A warehouse robot balances each drive wheel against a rear caster on a rocking beam. Design the beam. Datum: its pivot axis; x forward, z up.

- Pivot: a welded hub tube, 36 mm outside.
- Caster plate, welded: 80 x 80 x 10, centred at x -115, top at z 33.
- Wheel axle at x 200, z 15. A motor 90 mm across its corners passes through the beam's plane there.
- The motor's bracket lies on the outer face: four M10 at x 152, 182, 218, 248 and two 8 mm dowels at x 167, 233, all at z 87.
- A 32 mm buffer at x 90 has its top at z -15; leave 3 mm at rest.
- The chassis is flat at z -35 and must stop the beam at 3 degrees each way. A tray lies at z 115.
- Worst load: 4.1 kN at the pivot, 1.5 kN at the wheel, 77 mm outboard, with 0.67 kN of pull at the floor, z -75.
- 3,000 a year.

The beam has to pass over the motor and still stop accurately at 3 degrees. I cut it from 20 mm S355 plate, which welds well to hub and caster plate.

From the hub it climbs in a neck about 43 mm wide to a head 30 mm high above the motor. At the neck, wheel load and pull bend it in its plane with about 200 N m, or 33 MPa. The outboard wheel bends it sideways with 127 N m, or 44 MPa. The sum of 77 MPa is why the plate is thick.

Heels 40 mm each side of the pivot meet the chassis at 3 degrees. At that stop the head's front corner is only 0.6 mm under the tray, so the heels are faced after welding, from the hub's bore. The sole over the buffer lies at z -12 for the 3 mm gap. The tail rests on the caster plate like a rib. Threads and dowel holes are machined.

CAD program (CadQuery, mm):

```python
"""Side rocker, drawn lying flat: x forward and y up from the pivot axis, so y is the brief's z; here z runs through the plate, from one face."""

import math
import cadquery as cq

LEAD_IN = 0.5

WHEEL_R = 90
PAD_Z = 40
DOWEL_SEAT = 7.97
PIVOT_Z = 75
PLATE_T = 20
SEAT_H = PIVOT_Z - PAD_Z
HUB_D = 36
WELD_PLAY = 0.35
ROCK, HEEL = 3, 40  # a rocker's heels meet the chassis at this angle
HEEL_DROP = (SEAT_H - HEEL * math.sin(math.radians(ROCK))) / math.cos(math.radians(ROCK))
ROCKER_X = -200
ROCKER_TAIL = 115
BUFFER = (32, 20)
BUFFER_AHEAD = 90
BUFFER_GAP = 3
CASTER_H = 98
CASTER_W = 80
CASTER_PLATE_T = 10
BRACKET_TOP = 86
BRACKET_SCREWS, BRACKET_PINS = [(x, 72) for x in (-48, -18, 18, 48)], [(-33, 72), (33, 72)]


def about(centre, spots):
    return [(centre[0] + x, centre[1] + y) for x, y in spots]


def outline(thickness, *points):
    """A polygon, counter-clockwise; a third number rounds that corner."""
    plate = cq.Workplane("XY").polyline([p[:2] for p in points]).close().extrude(thickness)
    for x, y, radius in (p for p in points if len(p) > 2):
        corner = cq.selectors.NearestToPointSelector((x, y, thickness / 2))
        plate = plate.edges("|Z").edges(corner).fillet(radius)
    return plate


AXLE_AT = (-ROCKER_X, WHEEL_R - PIVOT_Z)  # in the side rocker, from its pivot
CASTER_TOP = CASTER_H + CASTER_PLATE_T - PIVOT_Z


def caster_spine(arm):
    """The end of a rocker, which lies on the caster plate like a rib; from below, round the tip."""
    root = arm - CASTER_W / 2
    return [(root, CASTER_TOP - CASTER_PLATE_T), (root, CASTER_TOP), (arm + 25, CASTER_TOP), (arm + 25, CASTER_TOP + 10, 3), (root, CASTER_TOP + 19, 30)]


def side_rocker_profile():
    x, top, sole = AXLE_AT[0], AXLE_AT[1] + BRACKET_TOP, PAD_Z + BUFFER[1] + BUFFER_GAP - PIVOT_Z
    over_buffer = [(BUFFER_AHEAD + s * (BUFFER[0] / 2 + 4), sole, 6) for s in (-1, 1)]
    head = [(x - 46, top - 30, 10), (x + 62, top - 30, 4), (x + 62, top, 4), (x - 78, top, 16)]
    tail = [(-p[0], *p[1:]) for p in reversed(caster_spine(ROCKER_TAIL))]
    return [(-HEEL, -HEEL_DROP), (HEEL, -HEEL_DROP), *over_buffer, *head, (BUFFER_AHEAD - 10, 33, 20), (0, 33, 30), *tail]


thickness = PLATE_T
face = cq.Plane(origin=(0, 0, thickness))

part = outline(thickness, *side_rocker_profile())
part = part.copyWorkplane(cq.Workplane(face)).hole(HUB_D + WELD_PLAY)
part = part.copyWorkplane(cq.Workplane(face)).pushPoints(about(AXLE_AT, BRACKET_SCREWS)).hole(10)
part = (
    part.copyWorkplane(cq.Workplane(face))
    .pushPoints(about(AXLE_AT, BRACKET_PINS))
    .cskHole(DOWEL_SEAT, DOWEL_SEAT + 2 * LEAD_IN, 90)
)

result = part
```
